An adjusting nut sits in the hollow middle of a microscope stage's control knob, and something has to close the knob's top over it. The opening is 21.0 mm in diameter, with a recess at the top 22.3 mm across and 1.2 mm deep. The nut and its shaft end come up to 1.8 mm below the knob's top face. A notch in the knob's rim, 2 mm wide and 1.8 mm deep, lets a blade in from the side. The closure must stay on when the knob is turned and wiped, yet come off undamaged when service staff adjust the nut. It carries only the touch of a finger. The yearly quantity is 1,000.

A light part that must locate itself and come off again suits a small ABS moulding in the knob's black. The face is 22 mm across and 1.2 mm thick, so it fills the recess flush with 0.15 mm round it. Its underside clears the shaft end by 0.6 mm.

A skirt 2.5 mm deep and 20.9 mm in diameter centres it in the bore with 0.05 mm a side. That is loose on purpose: a dab of rubber cement holds the cap and lets go when a blade lifts its rim, whereas a tight fit would make prising harder.

The skirt is about as thick as the face, which keeps the walls even. Its inside opens slightly toward the end for release, with a 0.5 mm radius at the root. A bevel at the tip leads it into the bore.

The model, in FreeCAD:

```python
"""Cap. Its face lies on z = 0."""

import FreeCAD as App
import Part
from FreeCAD import Vector

GRIP_BORE = 21
CAP_D, CAP_T, CAP_SKIRT, CAP_PLAY = 22, 1.2, 2.5, 0.1  # a dab of rubber cement holds it, and lets go when it is prised


def turned(profile):
    """A profile of (radius, height), revolved about z."""
    points = [Vector(radius, 0, height) for radius, height in profile]
    section = Part.Face(Part.makePolygon(points + points[:1]))
    return section.revolve(Vector(0, 0, 0), Vector(0, 0, 1), 360)


r, skirt, h = CAP_D / 2, (GRIP_BORE - CAP_PLAY) / 2, CAP_T + CAP_SKIRT
cap = turned([(0, 0), (0, -CAP_T), (skirt - CAP_T, -CAP_T), (skirt - CAP_T + 0.1, -h), (skirt - 0.3, -h),
              (skirt, 0.5 - h), (skirt, -CAP_T), (r, -CAP_T), (r, 0)])
inner_corner = [e for e in cap.Edges
                if isinstance(e.Curve, Part.Circle) and abs(e.Curve.Radius - (skirt - CAP_T)) < 1e-4]
cap = cap.makeFillet(0.5, inner_corner)

result = cap
Part.show(result)
```
